Each arm of a toy robot hangs on two parallel bars. This one keeps the arm from twisting as it swings. The datum is the line between its two pivot pins with the arm shut; "outward" is away from the body.

1. The pins are steel, 2.5 mm across and 55 mm apart. The bar turns on both, through 82°.
2. The gap along each pin is 4.3 mm.
3. With the arm shut, the robot's thigh lies alongside and bulges to 1 mm outward of the line over the middle of the span.
4. The arm's own plate stands 8.1 mm outward of the line.
5. If a child holds the arm by its tail, the bar takes up to 90 N along the line, as push or pull.
6. Left and right arms should share one part: 200,000 a year, indoors.

A straight bar 4 mm wide would reach 2 mm inside the pin line, where the thigh already bulges 1 mm out: a clash of 3 mm. So the bar bows outward by 5 mm between its eyes. It then lies from 3 to 7 mm outward, 2 mm clear of the thigh and 1.1 mm clear of the arm's plate.

The bow turns a straight pull into bending. In a section 4 x 4 mm, 90 N at 5 mm gives 450/10.7 = 42 MPa, plus 6 MPa of direct stress. A push also makes the bow grow, by 1 mm in dry nylon. In damp nylon it would be 1.6 mm, so the bar comes to lean on the arm's plate after 1.1 mm. With the lever then 6.1 mm, the stress is 51 + 6 = 57 MPa. Glass-filled nylon takes that with room to spare and stays stiff enough to guide.

The eyes are 5.6 mm across with 2.65 mm bores, for 0.15 mm of play. The bar is 4 mm thick and parts at mid-thickness, with equal draft both ways. Turned over, the same injection moulding serves the other arm.

CAD program (CadQuery, mm):

```python
"""Guide bar. Bowed outward, to pass the thigh when the arm is shut."""

import math
import cadquery as cq

DRAFT = 1.0
PIN = 2.5
PLAY = 0.15
ARM = 55
GUIDE_Z = (221.6, 225.6)
BAR_W = 4
BAR_EYE = 5.6
GUIDE_BOW = 5


def inset(points, d):
    """The outline moved inward by d."""
    flat, moved = [complex(*p) for p in points], []
    for k, p in enumerate(flat):
        a, b = p - flat[k - 1], flat[(k + 1) % len(flat)] - p
        a, b = a / abs(a), b / abs(b)
        q = p + d * 1j * (a + b) / (1 + (b / a).real)
        moved.append((q.real, q.imag))
    return moved


def outline(points, h):
    """The bar's outline at height h, drafted from the parting at z = 0."""
    d = abs(h) * math.tan(math.radians(DRAFT))
    wire = cq.Wire.makePolygon([cq.Vector(x, y, h) for x, y in inset(points, d)], close=True)
    wire = wire.fillet2D(4 - d, [v for v in wire.Vertices() if v.X > GUIDE_BOW + 1])
    return wire.fillet2D(2 + d, [v for v in wire.Vertices() if GUIDE_BOW - 3 + 0.5 < v.X < GUIDE_BOW - 1])


half, w = (GUIDE_Z[1] - GUIDE_Z[0]) / 2, BAR_W / 2
path = [(0, 0), (GUIDE_BOW, 6), (GUIDE_BOW, ARM - 6), (0, ARM)]
points = [(x + w, y - 0.8 * (1 if y < ARM / 2 else -1)) for x, y in path]
points += [(x - w, y + 0.8 * (1 if y < ARM / 2 else -1)) for x, y in path[::-1]]
ends = [(0, 0), (0, ARM)]

bar = cq.Workplane(obj=cq.Solid.makeLoft([outline(points, h) for h in (-half, 0, half)], True))
eyes = cq.Workplane("XY").pushPoints(ends).circle(BAR_EYE / 2).extrude(half, both=True, taper=DRAFT)
bores = cq.Workplane("XY").pushPoints(ends).circle((PIN + PLAY) / 2).extrude(half, both=True)

result = bar.union(eyes).cut(bores)
```
